- Air cylinder of a slit valve, with a lock for each end position. 300 a year, 0.45 to 0.6 MPa, 60 °C.
- Datum: rod axis and front face. Room: 158 mm back, 80 mm thick.
- Piston: 63 mm, 18 long with bumpers, stroke 67.5. Rod 16 mm, in a 22 x 12 bush with an O-ring. The rear lid's plug enters 6 mm; its four M5 screws are 42 mm to each side, 23 above and below.
- Two side plates overlap the front 43 mm, inner faces 47 mm out, with 38.2 mm wide forks. Screws M6, 10 and 34 mm back, 27 above and below.
- Lock bar: 11.5 x 2.5 mm, centred 39.75 mm to one side. Its tail moves from 44.5 to 112 mm back.
- Lock pins enter from that side, 17 and 47.5 mm back: heads 28 mm, needing 11.5 of depth, shanks 10. Closing air lifts the front pin, opening air the other. One 64 x 38 mm cover closes both bores, with four M4 screws 4 and 60 mm back, 14 above and below.
- Same side: two R1/8 elbows, each over an M5 jet. Opposite: M3 cover screws 54.5 mm back, 24.5 above and below.

Putting the cylinder, both locks and their air passages in one block avoids pipes and joints. I mill it from 6061, hone the bore and hard-anodise it, which needs no casting die.

The body is 130 x 70 x 108 mm. Above and below the bore 3.5 mm of wall remains, and 0.6 MPa stresses it to only 0.6 x 31.5/3.5 = 5.4 MPa. The bore is blind, 91.5 mm deep: stroke, piston with bumpers, and plug. The front wall holds the rod's bush and seal, so the bore needs a lid only at the rear.

A 38 mm key on each side fits the plates' forks. The lock bar runs in a 12 mm hole right through, because its tail passes the rear face.

Two straight galleries, drilled from the front and plugged, and short cross-drillings join each port to its end of the bore and to the right lock. The lock side carries a pad 8 mm proud. Without it, the 28 mm lock bores would leave no metal over the galleries. Seal bores have tapered lead-ins for the O-rings. But on its way in, the piston's O-ring also crosses the closing air's 4.2 mm hole, 7.5 mm from the rear face, where a sharp rim can cut the ring. So I round this rim to 0.5 mm, through the open rear, before the bore is honed.

The model, in CadQuery:

```python
"""Cylinder block.

The origin is on the rod's axis at the rear face, 108 mm behind the front face
from which the brief measures. Z points to the front, +X to the lock side, +Y up.
"""

import math
import cadquery as cq

THICK = 70
LIFT, CLAMP = 56.5, 11  # straight travel, then cam travel
STROKE = LIFT + CLAMP
SIDES = (-1, 1)
PITCH = {2: 0.4, 3: 0.5, 4: 0.7, 5: 0.8, 6: 1, 8: 1.25}
CORE = {2: 1.6, 3: 2.5, 4: 3.3, 5: 4.2, 6: 5, 8: 6.8}
BONNET_T = 22
BODY_W = 130
PLATE_T = 18
PLATE_L = 223
KEY_W = 38
KEY_R = 6.5
LAP_HOLES = [(x, s * 27) for x in (-190, -214) for s in SIDES]
LAP_TAP = 15.5
ROLLER_W = 14
ROLLER_HUB_W = 15
HUB_W = 76
EAR_GAP = HUB_W - 2 * ROLLER_W
YOKE_W = EAR_GAP + ROLLER_W - ROLLER_HUB_W
BAR_T = 2.5
BAR_Y = YOKE_W / 2 + ROLLER_HUB_W + BAR_T / 2
CYL_X = -310
CYL_L = 108
BORE, BORE_LEAD, PLUG_L = 63, 1.2, 6
END_HOLES = (84, 46)
END_TAP = 12
PISTON_T = 16
BUMPER_T = 3
BUMPER_SUNK = 2
BORE_L = PLUG_L + PISTON_T + 2 * (BUMPER_T - BUMPER_SUNK) + STROKE
ROD_HOLE = 16.5
BUSH_D = 22
BUSH_L = 12
GLAND_D = 20
GLAND_W = 3.2
LAP_Z = -BONNET_T - PLATE_L - CYL_X
PORT_D = 9.73
PORT_CORE = 8.8
PORT_TAP = 8
PORT_DEEP = 11
PORT_Y = BODY_W / 2 + 8
JET_TAP = 6.5
DUCT_D, GALLERY_Y, GALLERY_UP, BLANK_TAP = CORE[5], 51, 10, 8
CLOSE_Z, OPEN_Z, CROSS_Z = 7.5, 33, BORE_L - 2.2
RIM_R = 0.5  # the piston's O-ring crosses the closing air's hole on its way in; rounded before honing
PORTS = {1: CLOSE_Z, -1: OPEN_Z}  # above and below the axis
LOCKS = {1: 91, -1: 60.5}  # the open lock takes closing air, the closed lock opening air
LOCK_BORE = 28
LOCK_DEEP = 11.5
LOCK_SHANK = 10
LOCK_COVER_L = 64
LOCK_HOLES = (28, 56)
LOCK_COVER_TAP = 11.5
LOCK_COVER_Z = CYL_L - LOCK_COVER_L / 2
DUCTS = [(1, CLOSE_Z, BORE / 2 - 3), (-1, CROSS_Z, BORE / 2 - 3), (-1, OPEN_Z, GALLERY_Y), *[(up, z, GALLERY_Y) for up, z in LOCKS.items()]]
BAR_WAY = 12
COVER_SCREW_X, COVER_SCREW_Z = (-84.5, -256.5), 24.5
STRIKER_TAP = 7
COVER_SCREWS = [(x, s * COVER_SCREW_Z) for x in COVER_SCREW_X for s in SIDES]


def corners(across, up):
    return [(a * across / 2, b * up / 2) for a in SIDES for b in SIDES]


def drilled(body, places, d, depth):
    return body.cut(places.circle(d / 2).extrude(-depth))


def tapped(body, places, m, depth):
    body = drilled(body, places, m, depth)
    return drilled(body, places, CORE[m], depth + 2.5 * PITCH[m])


def seal_bore(body, places, d, depth, lead=BORE_LEAD, slope=math.tan(math.radians(30))):
    cone = cq.Solid.makeCone(d / 2 + lead * slope, d / 2, lead, dir=cq.Vector(0, 0, -1))
    body = drilled(body, places, d, depth)
    return body.cut(places.eachpoint(lambda loc: cone.moved(loc), True))


def flank(x, points):
    """Places (y, z) on the +x or -x side of a piece, looking outward."""
    out = math.copysign(1, x)
    plane = cq.Plane(origin=(x, 0, 0), xDir=(0, out, 0), normal=(out, 0, 0))
    return cq.Workplane(plane).pushPoints([(out * y, z) for y, z in points])


lap = BODY_W / 2 - PLATE_T
block = cq.Workplane("XY").box(BODY_W, THICK, CYL_L, centered=(True, True, False))
lap_cut = cq.Workplane("XY").box(PLATE_T, KEY_W, CYL_L).edges("|X").fillet(KEY_R)
for x, y in corners(BODY_W - PLATE_T, 2 * KEY_W):
    block = block.cut(lap_cut.translate((x, y, LAP_Z + CYL_L / 2)))
block = block.union(cq.Workplane("XY").box(PORT_Y, KEY_W, CYL_L, centered=(False, True, False)))

bottom = cq.Workplane(cq.Plane(origin=(0, 0, 0), xDir=(1, 0, 0), normal=(0, 0, -1)))
block = seal_bore(block, bottom.pushPoints([(0, 0)]), BORE, BORE_L)
block = tapped(block, bottom.pushPoints(corners(*END_HOLES)), 5, END_TAP)

top = cq.Workplane("XY", origin=(0, 0, CYL_L))
rod = top.pushPoints([(0, 0)])
block = drilled(block, rod, ROD_HOLE, CYL_L)
block = drilled(block, rod, GLAND_D, BUSH_L + GLAND_W)
block = drilled(block, rod, BUSH_D, BUSH_L)
block = drilled(block, top.pushPoints([(BAR_Y, 0)]), BAR_WAY, CYL_L)

for s in SIDES:
    block = tapped(block, flank(s * lap, [(z, x - BONNET_T - CYL_X) for x, z in LAP_HOLES]), 6, LAP_TAP)
block = tapped(block, flank(-BODY_W / 2, [(z, x - CYL_X) for x, z in COVER_SCREWS[2:]]), 3, STRIKER_TAP)

for up, z in PORTS.items():
    port = flank(PORT_Y, [(up * GALLERY_UP, z)])
    block = drilled(block, port, PORT_D, PORT_TAP)
    block = drilled(block, port, PORT_CORE, PORT_DEEP)
    block = drilled(block, port, 5, PORT_DEEP + JET_TAP)
    gallery = top.pushPoints([(GALLERY_Y, up * GALLERY_UP)])
    block = drilled(block, gallery, 6, BLANK_TAP)
    block = drilled(block, gallery, CORE[6], CYL_L - z + DUCT_D)
    block = seal_bore(block, flank(PORT_Y, [(0, LOCKS[up])]), LOCK_BORE, LOCK_DEEP)
    block = seal_bore(block, flank(PORT_Y - LOCK_DEEP, [(0, LOCKS[up])]), LOCK_SHANK, PORT_Y - LOCK_DEEP - BAR_Y)

for up, z, end in DUCTS:
    block = drilled(block, flank(PORT_Y, [(up * GALLERY_UP, z)]), DUCT_D, PORT_Y - end)
rim = cq.selectors.BoxSelector((BORE / 2 - 3, GALLERY_UP - DUCT_D, CLOSE_Z - DUCT_D), (BORE / 2, GALLERY_UP + DUCT_D, CLOSE_Z + DUCT_D))
block = block.edges(rim).fillet(RIM_R)
block = tapped(block, flank(PORT_Y - LOCK_DEEP, [(-GALLERY_UP, CROSS_Z)]), 6, BLANK_TAP)
block = tapped(block, flank(PORT_Y, [(up, LOCK_COVER_Z + along) for up, along in corners(*LOCK_HOLES)]), 4, LOCK_COVER_TAP)

result = block
```
